- This is the moving half of a pair of wheel weight pliers: it hooks the weight's clip, shears lead against a fixed blade and carries one grip.
- Datum: pivot axis at x = y = 0, joint plane z = 0, x toward the handle; mm.
- Rivet: 9.45 shoulder, from z = 0 to the head's underside at z = 6.04; head 12.4 across, 0.2 root radius.
- Fixed lever, below z = 0 at the joint: flat jaw face from (−21.1, −23) to (−22.6, −45); blade edge at y = 7, x = 24.5 to 40.5; stop tooth at y = 6, flat from x = 47.5 to 48.6; second tooth peaking at (56.1, 5.6). From x = 42 it rises to z = 6, and so does its jaw, from y = −24.5 to the tip. Its hammer, x = −15.5 to 4.5, rises from y = 18.2 and stops this lever's back at 31° open.
- Must hold clip strip 1 mm thick.
- Grip: starts at x = 77.5, 1.5 thick; ribs 0.4 deep at x = 90, 100, 110, both faces. Gripped handle between y = 5 and y = 28.
- Squeeze: 500 N at x = 170, no permanent bend.
- 20,000 a year; oil, water, dirt.

Bending decides this lever. Beside the blade it has only 6 mm of thickness, and at x = 35 it is about 10.2 mm deep. There 500 N gives 500 × 135 / 104 mm³ = about 650 MPa. Forged 42CrMo4, hardened to 48 HRC, yields at about 1,350 MPa. The joint face runs out into the 12 mm handle through a 6 mm radius, so that no step sits in the bent length.

The ground 9.5 mm bore leaves 0.05 mm of play on the shoulder, and the 6 mm cheek leaves 0.04 mm of end play, as both its faces are ground, to within 0.01 mm. A face left as forged can be out by some tenths of a millimetre, which would jam the joint or leave it loose. So the forging has 1 mm of stock on both: on the joint face, and on the outer face in a pad round the bore. The pad is ground flush, over 16 mm, so that the rivet's 12.4 mm head sits on ground steel. The lower edge is left square as the counter edge; shut, it has passed the blade's outer end by about 1.2 mm.

A land at y = 6 meets the stop tooth, while a scallop clears the second one by about 2 mm. The claw thickens for strength, then tapers to a point 0.5 by 1 mm, which stops 0.6 mm short of the jaw.

CAD program (FreeCAD, mm):

```python
"""Claw lever."""

import math

import FreeCAD as App
import Part
from FreeCAD import Vector

FAR = 50  # sketches and cuts run out to here, clear of the head
HALF = 6  # half the thickness of the tool
DRAFT, EDGE = 5, 1.5  # of the forgings
RAMP_R, JAW_RAMP_R = 3, 5
STOCK = 1  # forged on the joint face and on the rivet's seat
TAPER_FROM, TAPER_TO, END_HALF = 120, 212, 3.8  # the handles thin toward their ends
GROOVES, GROOVE_R, GROOVE_DEPTH = (90, 100, 110), 3, 0.4  # across both faces of a handle, they key its grip
JAW_END = -45
LAND = 6  # the first tooth shuts on the claw lever at this y
CLAW_PARTING = 1
CLAW_OUTLINE = [
    (-14.6, 12.2, 14), (130, 22.8, 400), (202, 20.7, 4.6), (202, 11.2, 4.6), (130, 13.2, 400),  # cheek and handle
    (70.5, 8, 8), (66, 4.3, 3), (45, 4.3, 100), (12.3, 2.5, 28),  # stock for land and counter edge
    (-5, -45.6, 8), (-23.5, -46.8, 2.2), (-23.5, -42, 2.2), (-11.6, -39.8, 4)]  # claw
CLAW_RAMP, CLAW_SHANK_RAMP = (-25, -41), (44.5, 50.5)  # on the far side
JOINT_X, JOINT_Y = 41.5, -23  # ends of the joint face
RUN_OUT_R = 6  # from the joint face into the shank's ramp, where the lever bends most
POINT_X, POINT_HALF, POINT_ANGLE, POINT_ROOT = -22, 0.5, 30, -34
CLAW_POINT = [(-5, JAW_END), (POINT_X, JAW_END), (POINT_X, JAW_END + POINT_HALF), (-11.6, -41.3, 4.5), (-12.3, POINT_ROOT)]
SCALLOP = [(71, LAND), (59, LAND, 1.5), (55.8, 8.8, 3.2), (52.6, LAND, 1.5), (44, LAND, 50), (30, 5.2, 30), (16, -2.5)]
BORE_D = 9.5
SEAT_D = 16  # ground round the bore, for the rivet's 12.4 head
CHAMFER = 0.2

ORIGIN, X, Z = Vector(0, 0, 0), Vector(1, 0, 0), Vector(0, 0, 1)


def outline_edges(corners):
    """The lines and arcs of an outline, in the order of its corners."""
    points = [Vector(c[0], c[1], 0) for c in corners]
    bends = []
    for i, corner in enumerate(corners):
        point = points[i]
        if len(corner) == 2:
            bends.append([point])
            continue
        radius = corner[2]
        back = (points[i - 1] - point).normalize()
        ahead = (points[(i + 1) % len(points)] - point).normalize()
        half_angle = back.getAngle(ahead) / 2
        reach = radius / math.tan(half_angle)
        middle = point + (back + ahead).normalize() * (radius / math.sin(half_angle) - radius)
        bends.append([point + back * reach, middle, point + ahead * reach])

    edges = []
    for bend, following in zip(bends, bends[1:] + bends[:1]):
        if len(bend) == 3:
            edges.append(Part.Arc(*bend).toShape())
        edges.append(Part.LineSegment(bend[-1], following[0]).toShape())
    return edges


def outline(corners):
    """A flat face with rounded corners."""
    return Part.Face(Part.Wire(outline_edges(corners)))


def rim(part):
    """The edges between the walls and the broad faces."""
    walls, broad = [], []
    for face in part.Faces:
        u0, u1, v0, v1 = face.ParameterRange
        normal = face.normalAt((u0 + u1) / 2, (v0 + v1) / 2)
        (walls if abs(normal.z) < 0.2 else broad).extend(face.Edges)
    return [e for e in part.Edges
            if any(e.isSame(w) for w in walls) and any(e.isSame(b) for b in broad)]


def drafted(corners, parting, draft):
    """A thick plate of that outline, which narrows both ways from its parting."""
    height = 1.5 * HALF
    inset = height * math.tan(math.radians(draft))
    walls = []
    for edge in outline_edges(corners):
        start = edge.valueAt(edge.FirstParameter)
        along = edge.tangentAt(edge.FirstParameter)
        # the outline runs clockwise, so its inside is on the right
        slant = Part.LineSegment(start, start + along.cross(Z) * inset + Z * height).toShape()
        if isinstance(edge.Curve, Part.Circle):
            angle = math.degrees(edge.LastParameter - edge.FirstParameter)
            walls.append(slant.revolve(edge.Curve.Center, edge.Curve.Axis, angle))
        else:
            walls.append(slant.extrude(along * edge.Length))

    top_edges = [e for wall in walls for e in wall.Edges if e.CenterOfMass.z > 0.9 * height]
    top = Part.Face(Part.Wire(Part.sortEdges(top_edges)[0]))
    half = Part.makeSolid(Part.makeShell([outline(corners), top] + walls))
    return half.fuse(half.mirror(ORIGIN, Z)).translated(Vector(0, 0, parting))


def grooves(depth):
    cylinder = Part.makeCylinder(GROOVE_R, 2 * FAR).rotated(ORIGIN, X, 90)
    return [cylinder.translated(Vector(x, FAR, side * (HALF + GROOVE_R - depth)))
            for x in GROOVES for side in (1, -1)]


def claw_forging():
    """A lever that is halved at the joint."""
    # thickness along shank and handle
    shank = outline([
        (-FAR, HALF), (-FAR, -STOCK), (CLAW_SHANK_RAMP[0], -STOCK, RAMP_R), (CLAW_SHANK_RAMP[1], -HALF, EDGE),
        (TAPER_FROM, -HALF, 500), (TAPER_TO, -END_HALF), (TAPER_TO, END_HALF), (TAPER_FROM, HALF, 500),
    ]).rotated(ORIGIN, X, 90).translated(Vector(0, -FAR, 0)).extrude(Vector(0, 2 * FAR, 0))
    # thickness along the jaw
    jaw = outline([
        (0, HALF), (0, -STOCK), (CLAW_RAMP[0], -STOCK, JAW_RAMP_R), (CLAW_RAMP[1], -HALF, JAW_RAMP_R),
        (-FAR, -HALF), (-FAR, HALF),
    ]).rotated(ORIGIN, Vector(1, 1, 1), 120).translated(Vector(-FAR, 0, 0)).extrude(Vector(2 * FAR, 0, 0))
    lever = shank.fuse(jaw).removeSplitter()
    lever = lever.common(drafted(CLAW_OUTLINE, CLAW_PARTING, DRAFT)).removeSplitter()
    # pad round the bore, with stock for the rivet's seat
    pad_height = HALF + STOCK
    pad = Part.makeCone(SEAT_D / 2, SEAT_D / 2 - pad_height * math.tan(math.radians(DRAFT)), pad_height)
    return lever.makeFillet(EDGE, rim(lever)).cut(grooves(GROOVE_DEPTH)).fuse(pad)


def make_claw_lever():
    # joint face and its run-out
    joint = outline([
        (-FAR, 0), (JOINT_X + RUN_OUT_R, 0, RUN_OUT_R), (JOINT_X + RUN_OUT_R, -FAR), (-FAR, -FAR),
    ]).rotated(ORIGIN, X, 90).translated(Vector(0, JOINT_Y, 0)).extrude(Vector(0, FAR, 0))

    # the rivet's seat, ground flush with the outer face
    seat = Part.makeCylinder(SEAT_D / 2, 2 * STOCK, Vector(0, 0, HALF))

    below = Vector(0, 0, -2 * HALF)
    through = Vector(0, 0, 4 * HALF)
    claw = outline(
        [*CLAW_POINT, (-FAR, POINT_ROOT), (-FAR, -FAR), (0, -FAR)]
    ).translated(below).extrude(through)
    scallop = outline([*SCALLOP, (FAR, -FAR)]).translated(below).extrude(through)

    # the point's two slopes
    slopes = []
    for side, bottom in ((1, 0), (-1, -HALF)):
        slope = Part.makeBox(FAR, FAR, HALF, Vector(-FAR / 2, -FAR, bottom))
        slope.Placement = App.Placement(
            Vector(POINT_X, POINT_ROOT, side * POINT_HALF), App.Rotation(Vector(0, -1, 0), side * POINT_ANGLE))
        slopes.append(slope)

    bore = Part.makeCylinder(BORE_D / 2, 4 * HALF, below)
    countersink = Part.makeCone(BORE_D / 2, BORE_D / 2 + CHAMFER, CHAMFER, Vector(0, 0, HALF - CHAMFER))

    return (
        claw_forging()
        .cut(joint)
        .cut(seat)
        .cut(claw)
        .cut(scallop)
        .cut(slopes)
        .cut(bore)
        .cut(countersink)
        .removeSplitter()
    )


result = make_claw_lever()
Part.show(result)
```
